A wooden night light in the shape of a cottage glows through one round window. This part frames that window and gives it its glazing bars.

- It is glued into a round recess in the front wall, 30.7 mm across and 1 mm deep.
- Concentric behind it lies an opal disc, 27.5 mm across, in a 27.9 mm pocket. The disc's face is level with the recess floor, and the frame must keep it in.
- Light comes through a 25 mm hole behind the disc. At least 60 % of that hole should stay open.
- It may stand up to 5 mm proud of the wall.
- It contrasts with pale beech, and is touched and wiped by children, so its outer edge must not be sharp.
- 300 a year.

The recess sets the outside: 30.5 mm leaves 0.1 mm a side for glue. Beyond the disc's pocket this gives a glue land 1.3 mm wide all round.

The opening is 24 mm, so the rim covers the 27.5 mm disc by 1.75 mm a side and traps it. Two crossed bars of 3.2 mm divide it into four panes. They take about 143 mm² from 452 mm², and with the rounded corners about 62 % of the 25 mm hole stays open. The disc lies directly behind the bars and backs them when a finger presses.

I use mahogany, dark against beech, 4 mm thick, so it stands 3 mm proud. The outer front edge is rounded to 2 mm. The pane corners have a 1.2 mm radius, which a small router cutter can follow. Panes, outline and rounding are all reached from the front, so one set-up on a taped-down board makes the piece.

The part in CadQuery (millimetres):

```python
"""Window frame."""

import cadquery as cq

WINDOW_D = 30.5
WINDOW_T = 4
WINDOW_R = 2
PANES_D, BAR_W, PANE_R = 24, 3.2, 1.2


panes = (
    cq.Workplane("XY")
    .circle(PANES_D / 2)
    .extrude(WINDOW_T)
    .cut(cq.Workplane("XY").rect(WINDOW_D, BAR_W).extrude(WINDOW_T))
    .cut(cq.Workplane("XY").rect(BAR_W, WINDOW_D).extrude(WINDOW_T))
    .edges("|Z")
    .fillet(PANE_R)
)

frame = (
    cq.Workplane("XY")
    .circle(WINDOW_D / 2)
    .extrude(WINDOW_T)
    .faces(">Z")
    .edges()
    .fillet(WINDOW_R)
    .cut(panes)
)

result = frame
```
